This hub joins a cart's steered wheel fork to its slewing bearing and lets three leads, 9, 7 and 5 mm thick and side by side, pass down its middle. Heights are from the bearing's underside. The turning inner ring has an 80 mm bore, is 22 high and has ten M5 threads on a 97 mm circle. Below sits a steering gear with a 60 mm bore, 16 thick and 255 across, which must stay at least 4 mm clear of the fixed outer ring; its screws pass through the hub into the bearing. The fork plate under the gear has a 60.4 mm bore. Above, the hub passes a fixed 48 mm hole between heights 25 and 43, then turns a 3 mm cable plate at height 44 and carries an 8 mm high magnet ring of 40 mm bore on top of it. The deck is at 69. It carries 3 kN upward and 70 N m about its axis. The wheel brakes with 800 N at the floor, 266 below the bearing's underside, which tilts the hub with 800 × 0.266 = 213 N m. It turns ±90°, and 40 are needed a year.

Nearly everything here is round and shares one axis, so the hub is turned from aluminium 6061-T6, which keeps both spigots true to each other.

A 112 mm flange, 6 thick, lies between gear and bearing. It holds the wide gear 6 mm off the fixed outer ring. Ten 5.5 mm holes let the gear's screws clamp gear, flange and inner ring together, so 70 N m puts only 70/0.0485/10 = 144 N on each screw. Braking loads them more: its 213 N m of tilt pulls the worst screw with 4 × 213/0.097/10 = 878 N, still far below the 5 kN or so to which an M5 is tightened.

The lower spigot fits the gear's 60 mm bore and runs 6 mm on into the fork plate. The upper one fits the bearing for 20 of its 22 mm.

The neck is 44 mm across, which leaves 2 mm all round in the fixed hole. At height 44 it steps down to 40, and the cable plate rests on that step. A flat 18.5 mm from the axis turns the plate. The 32 mm bore takes the row of leads, about 23 wide, and both its ends have 2 mm chamfers so that they don't cut the sheaths.

The part in CadQuery (millimetres):

```python
"""Steering hub, drawn about the steering axis with z up from the floor: the bearing's underside, the brief's height 0, is at z = 266."""

import cadquery as cq

CLEAR = {3: 3.4, 4: 4.5, 5: 5.5, 6: 6.6, 8: 9, 10: 11, 12: 13.5}  # ISO 273 medium
PLATE = 20
FORK_Z = 224
STEER_FACE = 16
GEAR_Z = FORK_Z + PLATE
HUB_FLANGE = 6
SLEW_BORE = 80
SLEW_W = 22
SLEW_INNER = 97
SLEW_N = 10
SLEW_Z = GEAR_Z + STEER_FACE + HUB_FLANGE
NECK_D, NECK_BORE, NECK_TOP, NECK_FLAT, CABLE_ARM_Z = 40, 32, 322, 18.5, 310

HUB_PILOT = 60
STEERING_HUB = [
    (NECK_BORE / 2, GEAR_Z - 4),
    (NECK_BORE / 2 + 2, GEAR_Z - 6),
    (HUB_PILOT / 2 - 1.03, GEAR_Z - 6),
    (HUB_PILOT / 2 - 0.03, GEAR_Z - 5),
    (HUB_PILOT / 2 - 0.03, SLEW_Z - HUB_FLANGE),
    (55.5, SLEW_Z - HUB_FLANGE),
    (56, SLEW_Z - HUB_FLANGE + 0.5),
    (56, SLEW_Z - 0.5),
    (55.5, SLEW_Z),
    (SLEW_BORE / 2 - 0.01, SLEW_Z),
    (SLEW_BORE / 2 - 0.01, SLEW_Z + SLEW_W - 3),
    (SLEW_BORE / 2 - 1.01, SLEW_Z + SLEW_W - 2),
    (NECK_D / 2 + 2, SLEW_Z + SLEW_W - 2),
    (NECK_D / 2 + 2, CABLE_ARM_Z),
    (NECK_D / 2 - 0.02, CABLE_ARM_Z),
    (NECK_D / 2 - 0.02, NECK_TOP - 0.5),
    (NECK_D / 2 - 0.52, NECK_TOP),
    (NECK_BORE / 2 + 2, NECK_TOP),
    (NECK_BORE / 2, NECK_TOP - 2),
]

hub = cq.Workplane("XZ").polyline(STEERING_HUB).close().revolve(360, (0, 0), (0, 1))

screw_holes = (
    cq.Workplane("XY", origin=(0, 0, GEAR_Z))
    .polarArray(SLEW_INNER / 2, 0, 360, SLEW_N)
    .circle(CLEAR[5] / 2)
    .extrude(STEER_FACE + HUB_FLANGE)
)
hub = hub.cut(screw_holes)

# the flat that turns the cable arm
flat = cq.Workplane("XY", origin=(NECK_FLAT, 0, CABLE_ARM_Z)).box(
    NECK_D, NECK_D, NECK_D, centered=(False, True, False)
)
hub = hub.cut(flat)

result = hub
```
